- Covers the switch end of a toy's battery box and clamps the switch board.
- Datum: bottom middle of the seam; y up, z outward.
- Tray below the seam: 35.5 wide, top at y = 73.5. The sliding cell cover ends at y = 57.9; its outside is at z = 9 with 8 mm edge radii, to be continued.
- The cover's tongue, 6 wide, reaches in to y = 62.2. Its barb rises to z = 7.95, with a catch face that slopes up at 45° from y = 60.5 to y = 61, and must click and release.
- Board top: z = -1.9. Two 2.2 tapping screws come up through it at (-12.2, 62.4) and (12.2, 67.2), tips at z = 4.5.
- Switch slider: 4.5 x 3.3 at y = 65.5, moves 3 each way in x, stands out to z = 13.5.
- Lead: two 1.4 cores side by side, x = -10.6, z = 1.6, out through the top. A crimped stop, 5 diameter, must hold a tug.
- 20,000 a year.

This cap closes, clamps and guides at once, so the features are placed to leave the mould in one straight pull. It is ABS with 1.5 walls and carries on the cover's outline and edge radii.

Two bosses, 4.6 across, reach below the seam to the board and press it down when the screws are tightened. Their 1.75 pilots give the screws 6.4 mm of thread and leave 1.4 of wall.

The slider needs 4.5 + 6 = 10.5 mm, so the window is 11.4 x 4.8.

Inside the roof a recess 0.5 deep takes the tongue's barb. About 1.0 of roof remains over it, so nothing shows outside.

The lead leaves through a slot in the top wall that is open at the seam. The cores are laid in before the cap goes on, and no side core is needed. The slot is 3 wide, so the 5 mm stop can't pass. Its outer edge is rounded by 0.8 on the cap's three sides, so that a lead pulled those ways isn't bent over a sharp corner. The fourth side is the tray's rim, which is still square: its outer edge must be rounded by 0.8 too, across the slot's 4.6 wide mouth, before the tray is made.

CAD program (CadQuery, mm):

```python
"""Battery cap."""

from math import radians, tan
import cadquery as cq

PLAY = 0.2  # between neighbouring pieces
DRAFT = 0.75
LEAD_IN = 0.3
BOX_W, BOX_H, BOX_HALF, BOX_R, BOX_EDGE = 35.5, 73.5, 9, 8, 1.2
BOX_WALL = 1.5
BOX_INSIDE = BOX_HALF - BOX_WALL
CAP_Y, SEAM = 58, 0.1
WINDOW_W, WINDOW_H, SWITCH_Y = 11.4, 4.8, 65.5
STRIP = 0.4
STRIP_R = 0.4
CONTACT_H = 5.8
TONGUE_W = 6
TONGUE_CATCH = 61
TONGUE_TIP = 62.2
TONGUE_BARB = 0.45
TONGUE_RAMP = TONGUE_CATCH - TONGUE_BARB - SEAM / 2  # foot of the 45 degree ramp that draws the cover shut and lets it go
SCREW_L = 9.5
SCREWS = ((-12.2, 62.4), (12.2, 67.2))  # the first leaves room for the lead
SCREW_PILOT = 1.75
SCREW_BOSS = 4.6
SCREW_SEAT = -5
BOARD_T = 1.6
BOARD_Z = -(CONTACT_H + STRIP) / 2 - STRIP_R  # its underside lies on the terminals' tails
BOARD_TOP = BOARD_Z + BOARD_T
LEAD_X = -10.6
LEAD_Z = 1.6
LEAD_STEP = 1.5
LEAD_FLARE = 0.8


def turned(*profile):
    """A solid of revolution about Z through points (radius, z), closed along the axis."""
    points = [(0, profile[0][1]), *profile, (0, profile[-1][1])]
    return cq.Workplane("XZ").polyline(points).close().revolve(360, (0, 0), (0, 1))


def block(x0, x1, y0, y1, z0, z1, angle=DRAFT):
    """A rectangle at z0 that narrows by its draft toward z1."""
    return (
        cq.Workplane("XY", origin=((x0 + x1) / 2, (y0 + y1) / 2, z0))
        .rect(x1 - x0, y1 - y0)
        .extrude(z1 - z0, taper=angle)
    )


def boss(d, z0, z1, angle=DRAFT):
    """A round of diameter d at z0 that narrows by its draft toward z1."""
    return turned((d / 2, z0), (d / 2 - abs(z1 - z0) * tan(radians(angle)), z1))


def bore(d, z0, z1):
    """A blind hole, upward from a lead-in at z0."""
    lead = min(LEAD_IN, d / 10)
    return turned((d / 2 + lead, z0), (d / 2, z0 + lead), (d / 2, z1))


def box_half(inset=0.0):
    """Half of the box's rounded body, or of the room inside it, on one side of the seam."""
    half = block(inset - BOX_W / 2, BOX_W / 2 - inset, inset, BOX_H - inset, 0, BOX_HALF - inset)
    half = half.faces(">Z").edges("<X or >X").fillet(BOX_R - inset)
    if not inset:
        half = half.faces("<Y or >Y").edges("not <Z").fillet(BOX_EDGE)
    return half


def lead_exit():
    """A bell mouth in the top wall, open toward the seam."""
    r, top = LEAD_STEP, BOX_H
    half = (
        cq.Workplane("XY", origin=(LEAD_X, 0, LEAD_Z))
        .moveTo(0, top - BOX_WALL - 1)
        .lineTo(r, top - BOX_WALL - 1)
        .lineTo(r, top - LEAD_FLARE)
        .tangentArcPoint((r + LEAD_FLARE, top), relative=False)
        .lineTo(r + LEAD_FLARE, top + 1)
        .lineTo(0, top + 1)
        .close()
    )
    mouth = half.revolve(180, (0, 0), (0, -1))
    slot = half.toPending().extrude(-LEAD_Z).mirror("YZ", (LEAD_X, 0, 0), union=True)
    return mouth.union(slot)


def barb_recess():
    return block(
        -TONGUE_W / 2 - PLAY, TONGUE_W / 2 + PLAY,
        TONGUE_RAMP, TONGUE_TIP,
        BOX_INSIDE - 1, BOX_INSIDE + TONGUE_BARB + SEAM / 2,
    )


def window():
    return (
        cq.Workplane(cq.Plane((0, SWITCH_Y, BOX_HALF), (1, 0, 0), (0, 0, -1)))
        .placeSketch(cq.Sketch().rect(WINDOW_W, WINDOW_H).vertices().fillet(0.3))
        .extrude(BOX_WALL, taper=DRAFT)
    )


cap = (
    box_half()
    .cut(box_half(BOX_WALL))
    .cut(block(-BOX_W, BOX_W, -1, CAP_Y, 0, BOX_HALF, -DRAFT))
    .cut(window())
    .cut(barb_recess())
    .cut(lead_exit())
)

# bosses, trimmed to the box's wall
room = box_half(BOX_WALL / 2)
for x, y in SCREWS:
    cap = cap.union(boss(SCREW_BOSS + PLAY, BOX_HALF, 0).translate((x, y, 0)).intersect(room))
for x, y in SCREWS:  # the bosses clamp the board
    cap = cap.union(boss(SCREW_BOSS, 0, BOARD_TOP).translate((x, y, 0)))
for x, y in SCREWS:
    cap = cap.cut(bore(SCREW_PILOT, BOARD_TOP, SCREW_SEAT + SCREW_L + 0.7).translate((x, y, 0)))

result = cap
```
